Design the adapter between a gearmotor and the cast pad it drives through, on a fire monitor. Datum: the motor's axis, y towards the swivel, x to the right when seen from the motor with y up.

The gearhead is 80 mm square. Its shaft is at (0, -15), inside a pilot Ø34 × 2. Four M5 screws at (±33.2, ±33.2) come through the motor and reach 9 mm past the gearhead's face. The pad has a Ø30 recess, 2.5 deep, round the same shaft line, and M5 threads at (±27, -44.5), (27, 44.5) and (-18, 44.5). A Ø20 coupling turns in the opening between them.

The shaft must line up with the worm behind the pad without adjustment. The reaction torque is about 7 N·m at most and the motor weighs about 2.2 kg. Motors are changed on site, in the wet. Two per monitor, 600 a year.

The motor's screws and the pad's threads don't line up, so the plate takes each set separately: M5 threads for the motor, 5.5 mm clearance holes for the pad. It is bolted to the pad first, and the motor then comes off by its own four screws.

It is 10 mm thick, so the motor's screws get 9 mm of thread and don't touch the pad. The length is 98 mm because the pad screws' 8.5 mm heads must lie outside the 80 mm gearhead; they clear it by 0.25 mm.

Alignment comes from two pilots on the shaft line: a Ø34 counterbore, 2.5 deep, for the gearhead, and a Ø29.94 boss, 2 high, for the pad. A 24 mm hole lets the coupling turn. The torque is small, so 6061-T6 is ample. It is milled in two set-ups: the gearhead's side with all holes, then the pad's side with its boss.

CAD program (build123d, mm):

```python
"""Motor plate."""

from build123d import *

TUNNEL_POCKET = 24
PLATE_W, PLATE_L, PLATE_T, PLATE_R = 80, 98, 10, 4
PLATE_SCREWS = [(-27, -44.5), (27, -44.5), (27, 44.5), (-18, 44.5)]  # the last is further in, since its thread in the pad must keep clear of the swivel's ball races behind it
PILOT_D, PILOT_H, GEARHEAD_PILOT = 30, 2, 34
SHAFT_OFFSET = 15
FRAME_SCREWS = [(x, y) for x in (-33.2, 33.2) for y in (-33.2, 33.2)]

with BuildPart() as plate:
    with BuildSketch():
        RectangleRounded(PLATE_W, PLATE_L, PLATE_R)
    extrude(amount=-PLATE_T)
    with BuildSketch(Plane.XY.offset(-PLATE_T)):  # pilot in the pad
        with Locations((0, -SHAFT_OFFSET)):
            Circle(PILOT_D / 2 - 0.03)
    extrude(amount=-PILOT_H)
    with Locations((0, -SHAFT_OFFSET)):
        CounterBoreHole(TUNNEL_POCKET / 2, GEARHEAD_PILOT / 2, PILOT_H + 0.5)
    with Locations(*PLATE_SCREWS):
        Hole(5.5 / 2)
    with Locations(*FRAME_SCREWS):
        Hole(5 / 2)

result = plate.part
```
